- Half of the white cover round a robot's elbow, on the side to which it bends. It also hides an encoder.
- Datum: y is the elbow's axis, z runs along the forearm, and the halves meet at x = 0.
- Structure: flat face at x = 31, with M3 threads at y = ±21, z = 63.
- Other half: M3 screws along x at y = ±51.5, z = 141, and at y = 0, z = -58.
- The elbow's drive, 102 mm across, comes in from -y, and a 65 mm trunnion from +y.
- Encoder: 30 mm across, axis at x = 69, from z = 51 to 83. Its belt, 6 mm wide, runs at z = 92 round a ring of 45 mm radius.
- Within 70 mm of the axis, the fork's walls stand 108 mm apart.
- Bent fully, 135° from straight, the bulge dips into the fork's slot. This narrows from 108 mm wide at 72 mm from the axis to 76 at 112 mm, between the fork's bare cheeks, and 74 at its floor, 135 mm down; its back wall stands 50 mm behind the axis, and the floor's front edge lies 63 mm before it.
- The next cover starts at z = 152 and turns. So does the forearm's tube, 88 mm across, inside this cover from z = 97 up.
- Load: a hand's touch. 3 a year.

The shape mixes a barrel, a neck and a bulge, with screw posts inside. Printing in PA12 powder makes it without a mould, which three a year could never repay; it is then sanded and painted.

The wall is 2.5 mm. The barrel is 128 mm across and 104 wide, so it swings with 2 mm to each wall of the fork. Its side openings, 104 and 69 mm, leave drive and trunnion clear. The neck ends at z = 150, 2 mm short of the next cover. Its wall and its lugs stay 2 mm off the tube that turns inside.

A pod 70 mm wide reaches out to x = 95 round the encoder. At full bend it has 1.4 mm to the back wall of the fork's slot, 3 mm to each side and 7 mm to the floor. The neck then passes the floor's front edge by only 0.9 mm. Where the belt passes, the inside is cut back to keep 1.6 mm free.

Two 10 mm posts stand on the structure's face, and their screws go in from outside down deep wells. Three lugs at the seam take the screws to the other half. A fine groove round the neck is 0.7 mm deep.

The model, in FreeCAD:

```python
"""Elbow lower shell."""

import math
import FreeCAD as App
import Part
from FreeCAD import Vector

FOREARM = 342  # elbow to wrist
WALL, SEAM, GAP = 2.5, 0.6, 2  # wall, joint between two shells, gap between moving covers
LINE_W = 0.8
LINE_DEPTH = 0.7
ELBOW_HUB_D, ELBOW_HUB_W = 128, 104
ELBOW_NECK = [(47, 0), (48.5, 60), (48.5, 122), (50, 138), (50, 150)]  # (radius, z)
POD = [(20, 20, 12), (86, 30, 9), (86, 82, 9), (36, 123, 9)]
POD_W, ELBOW_LINE, ELBOW_LUG, BELT_ROOM = 70, 85.5, 141, 1.6  # BELT_ROOM is kept free all round the encoder's belt
BALL_FLAT = 150
LUG_D, LUG_L, LUG_OUT = 11, 8, 7
CLEAR = {3: 3.4}
POST_D, POST_FLOOR, COUNTERBORE = 10, 3, 6.5  # screw posts of the covers
GEAR_D, SPLINE_D = 102, 85
SLEEVE_WALL = 2
BELT_PITCH, BELT_WIDTH, BELT_LARGE, BELT_SMALL, BELT_CENTRES, BELT_BACK = 2, 6, 140, 20, 69.15, 0.4  # GT2
SENSOR_L = 32
SENSOR_BELT = 9
ELBOW_FAR = 67
TRUNNION_D = 60
BEARING_LIP = 2.5
KNUCKLE_HALF = 31
ELBOW_ANCHORS = [(-21, 63), (21, 63)]
ELBOW_BACK_LUG = (0, -58)
ELBOW_BRACKET_Z = 51
X, Y, Z = Vector(1, 0, 0), Vector(0, 1, 0), Vector(0, 0, 1)


def polar(r, angle):
    return Vector(r * math.cos(math.radians(angle)), r * math.sin(math.radians(angle)), 0)


def on_front(x, points):
    """Places at (y, z) points of the plane at x."""
    return [Vector(x, y, z) for y, z in points]


def around(circles, inset=0.0):
    """The face whose outline of lines and arcs runs anticlockwise round circles (x, y, radius)."""
    circles = [(Vector(x, y, 0), r - inset) for x, y, r in circles]
    pairs = list(zip(circles, circles[1:] + circles[:1]))
    normals = [math.degrees(math.atan2((b - a).y, (b - a).x) - math.acos((ra - rb) / (b - a).Length)) for (a, ra), (b, rb) in pairs]
    edges = []
    for ((a, ra), (b, rb)), before, after in zip(pairs, normals[-1:] + normals, normals):
        sweep = (after - before) % 360
        edges.append(Part.Arc(*(a + polar(ra, before + sweep * t) for t in (0, 0.5, 1))).toShape())
        edges.append(Part.LineSegment(a + polar(ra, after), b + polar(rb, after)).toShape())
    return Part.Face(Part.Wire(edges))


def slab(face, half):
    """The face of the XY plane, extruded by half each way."""
    return face.translated(Z * -half).extrude(Z * (2 * half))


def drum(d, width, edge, inset):
    """A joint's barrel about y."""
    w = width - 2 * inset
    barrel = Part.makeCylinder(d / 2 - inset, w)
    rims = [e for e in barrel.Edges if isinstance(e.Curve, Part.Circle)]
    barrel = barrel.makeFillet(edge - inset, rims)
    turn = App.Rotation(X, 90) * App.Rotation(Z, 180)
    return barrel.transformed(App.Placement(Vector(0, w / 2, 0), turn).toMatrix())


def spun(outline):
    """The body of revolution about z under its (radius, z) outline."""
    parts = []
    for (r0, z0), (r1, z1) in zip(outline, outline[1:]):
        if r0 == r1:
            parts.append(Part.makeCylinder(r0, z1 - z0, Vector(0, 0, z0)))
        else:
            parts.append(Part.makeCone(r0, r1, z1 - z0, Vector(0, 0, z0)))
    return parts[0].multiFuse(parts[1:]).rotated(Vector(0, 0, 0), Z, 180)


def elbow_skin(inset=0.0):
    rim, end = ELBOW_NECK[-1]
    neck = spun([(r - inset, z) for r, z in ELBOW_NECK[:-1]] + [(rim - inset, end + inset)])
    half = POD_W / 2 - inset
    pod = slab(around(POD, inset), half)
    pod = pod.makeFillet(7 - inset, [e for e in pod.Edges if abs(abs(e.CenterOfMass.z) - half) < 1e-4])
    pod = pod.rotated(Vector(0, 0, 0), X, 90)
    return drum(ELBOW_HUB_D, ELBOW_HUB_W, 4, inset).fuse(neck).fuse(pod)


def rods(places, d, length):
    return [Part.makeCylinder(d / 2, length, place, X) for place in places]


def hollow(skin, room, posts):
    """A closed casing; posts rise from their places to its wall, and are solid."""
    return skin.cut(room.cut(rods(posts, POST_D, BALL_FLAT)))


def screw_wells(shape, posts):
    """The screws go in from outside, down the posts."""
    shape = shape.cut(rods(posts, CLEAR[3], POST_FLOOR))
    return shape.cut(rods([post + X * POST_FLOOR for post in posts], COUNTERBORE, BALL_FLAT))


def barrel_openings(shape):
    """A pitch joint's barrel passes its drive on the near side and its trunnion on the far one."""
    widest = max(GEAR_D, SPLINE_D + 2 * SLEEVE_WALL)
    near = Part.makeCylinder((widest + GAP) / 2, ELBOW_FAR, Vector(0, 0, 0), -Y)
    far = Part.makeCylinder(TRUNNION_D / 2 + BEARING_LIP + GAP, ELBOW_FAR, Vector(0, 0, 0), Y)
    return shape.cut(near).cut(far)


def seam_lug(place):
    """A lug with a 1 mm chamfer, turned so that its seam edge runs inside the wall."""
    r = LUG_D / 2
    lug = Part.makeCylinder(r, LUG_L - 1).fuse(Part.makeCone(r, r - 1, 1, Vector(0, 0, LUG_L - 1)))
    turn = -math.copysign(41, place.y) if place.y else 0
    return lug.transformed(App.Placement(place, App.Rotation(X, turn) * App.Rotation(Y, 90)).toMatrix())


ELBOW_LUGS = [(side * (ELBOW_NECK[-1][0] + LUG_OUT - LUG_D / 2), ELBOW_LUG) for side in (-1, 1)] + [ELBOW_BACK_LUG]


def barrel_shell(anchors, lugs):
    """The lower half is screwed to the knuckle, and through the lugs at the seam to the upper one."""
    posts, ears = on_front(KNUCKLE_HALF, anchors), on_front(0, lugs)
    shell = hollow(elbow_skin(), elbow_skin(WALL), posts)
    shell = barrel_openings(shell)
    shell = screw_wells(shell, posts)
    shell = shell.common(Part.makeBox(FOREARM, FOREARM, FOREARM, Vector(SEAM / 2, -FOREARM / 2, -FOREARM / 2)))
    for ear in ears:
        shell = shell.fuse(seam_lug(ear))
    return screw_wells(shell, ears)


def pitch_r(teeth):
    return teeth * BELT_PITCH / (2 * math.pi)


r = ELBOW_NECK[1][0]
shell = barrel_shell(ELBOW_ANCHORS, ELBOW_LUGS)

belt = around([(0, 0, pitch_r(BELT_LARGE)), (BELT_CENTRES, 0, pitch_r(BELT_SMALL))], -BELT_BACK - BELT_ROOM)
belt_room = slab(belt, BELT_WIDTH / 2 + BELT_ROOM)
shell = shell.cut(belt_room.translated(Vector(0, 0, ELBOW_BRACKET_Z + SENSOR_L + SENSOR_BELT)))

# the line round the neck stops at the pod
line = Part.makeCylinder(r + 0.5, LINE_W, Vector(0, 0, ELBOW_LINE))
line = line.cut(Part.makeCylinder(r - LINE_DEPTH, LINE_W, Vector(0, 0, ELBOW_LINE)))
line = line.cut(Part.makeBox(FOREARM, POD_W + 1, FOREARM, Vector(0, -(POD_W + 1) / 2, -FOREARM / 2)))
shell = shell.cut(line)

result = shell.removeSplitter()
Part.show(result)
```
